Two 4 mm air hoses and one cable tie, 2.5 × 1 mm, pass side by side through a 10 mm hole in the middle of a printed plate, 11.4 mm thick, on top of a hopping robot. We need 5 guides a year that enter this hole from below, keep the hoses together and straight, and stay put while the robot shakes; measured from the plate's underside, the hose unions underneath begin 26 mm down.

Two 4 mm hoses side by side need 8 mm, so that is the bore, and the tie fits in the gap beside them. The plate's hole leaves room for a 9.7 mm shank, with 0.15 mm on each side for the glue that holds it. That makes the wall only 0.85 mm thick, which is why I turn the part from aluminium 6061 and don't print it.

The shank is 7 mm long and stays inside the plate. Below it a head of 13 mm diameter gives a 1.65 mm step that stops on the plate's underside. The head is 10 mm long, so the hoses are guided over 17 mm in all, 16.3 mm of it straight between the rounded edges, and still have 16 mm free before the unions. The outer edges at both ends are chamfered by 0.5 mm, and a fine groove runs round the head. Left sharp, the bore's own edges would chafe the hoses as the robot shakes, so the lower one is rounded by 0.5 mm, and the upper one, where the chamfer leaves only 0.35 mm of the wall, by 0.2 mm. Everything is turned and bored on one axis from bar, then parted off. The bore's lower edge lies on the parted side, so it is rounded last, with the part turned round in a collet.

The part in CadQuery (millimetres):

```python
"""Hub collar. Guides the two riser hoses through the hub; z = 0 is its shoulder."""

import cadquery as cq

LEAD = 0.5  # lead-in chamfers
HUB_HOLE = 10
COLLAR_D, COLLAR_H = 13, 10
COLLAR_GROOVE_AT, COLLAR_GROOVE_W, COLLAR_GROOVE_H = 3, 0.5, 0.3  # a fine groove round its head
COLLAR_SHANK = 7
COLLAR_PLAY = 0.3
RISER_D = 4
COLLAR_BORE = 2 * RISER_D
COLLAR_RIM_LOW, COLLAR_RIM_HIGH = 0.5, 0.2  # the bore's edges are rounded, so that they don't chafe the hoses

groove = (
    cq.Workplane("XY", origin=(0, 0, COLLAR_GROOVE_AT - COLLAR_H))
    .circle(COLLAR_D)
    .circle(COLLAR_D / 2 - COLLAR_GROOVE_H)
    .extrude(COLLAR_GROOVE_W)
)

collar = (
    cq.Workplane("XY")
    .circle((HUB_HOLE - COLLAR_PLAY) / 2)
    .extrude(COLLAR_SHANK)
    .faces("<Z")
    .workplane()
    .circle(COLLAR_D / 2)
    .extrude(COLLAR_H)
    .edges("<Z or >Z")
    .chamfer(LEAD)
    .cut(groove)
    .faces(">Z")
    .workplane()
    .hole(COLLAR_BORE)
)

# the smallest circle at each end is the bore's
collar = collar.faces("<Z").edges(cq.selectors.RadiusNthSelector(0)).fillet(COLLAR_RIM_LOW)
collar = collar.faces(">Z").edges(cq.selectors.RadiusNthSelector(0)).fillet(COLLAR_RIM_HIGH)

result = collar
```
